A small aircraft lands on two long skids, each carried by one leg at its middle. Design the skid's beam. Positions are from its middle.

1. The leg's joint clamps it in an 18 mm bore, 51 mm long. Two 3 mm pegs enter from opposite sides at the middle, within 13° of level, and stop it turning or sliding.
2. A rubber foot pushes over each end, covers 22 mm and touches the ground 9 mm short of the end. Ground contact must be 143 mm fore and aft.
3. Hard landing: 53 N upward on one foot.
4. The leg lifts the skid in flight, so every gram counts.
5. Grass, grit and damp; 0 to 40 °C.
6. Needed: 5,000 a year.

Contact at 143 mm, 9 mm short of each end, gives a length of 304 mm. The joint's bore fixes the outside at 18 mm, so the wall is the free choice.

The worst section is at the joint's edge, 25.5 mm from the middle: 53 x 117.5 = 6.2 N m. With a 0.8 mm wall the section modulus is 178 mm³ and the stress 35 MPa, which phenolic laminate tube carries. It weighs about 18 g. A 1.5 mm wall would weigh 32 g, and the leg would have to lift it.

The pegs need one 3.1 mm hole drilled through both walls at the middle. It lies nearly level, close to the neutral axis for landing loads, so it costs little strength. The piece is sawn from stock tube and drilled, with no tool to pay for.

The model, in CadQuery:

```python
"""Skid tube, drawn standing on end: z runs fore and aft, y along the pegs, from the skid's middle."""

import cadquery as cq

SKID_D = 18
SKID_WALL = 0.8
SKID_LENGTH = 304
TEE_PEG = 3

tube = (
    cq.Workplane("XY")
    .circle(SKID_D / 2)
    .circle(SKID_D / 2 - SKID_WALL)
    .extrude(SKID_LENGTH / 2, both=True)
)
peg_hole = cq.Workplane("XZ").circle((TEE_PEG + 0.1) / 2).extrude(SKID_D, both=True)

result = tube.cut(peg_hole)
```
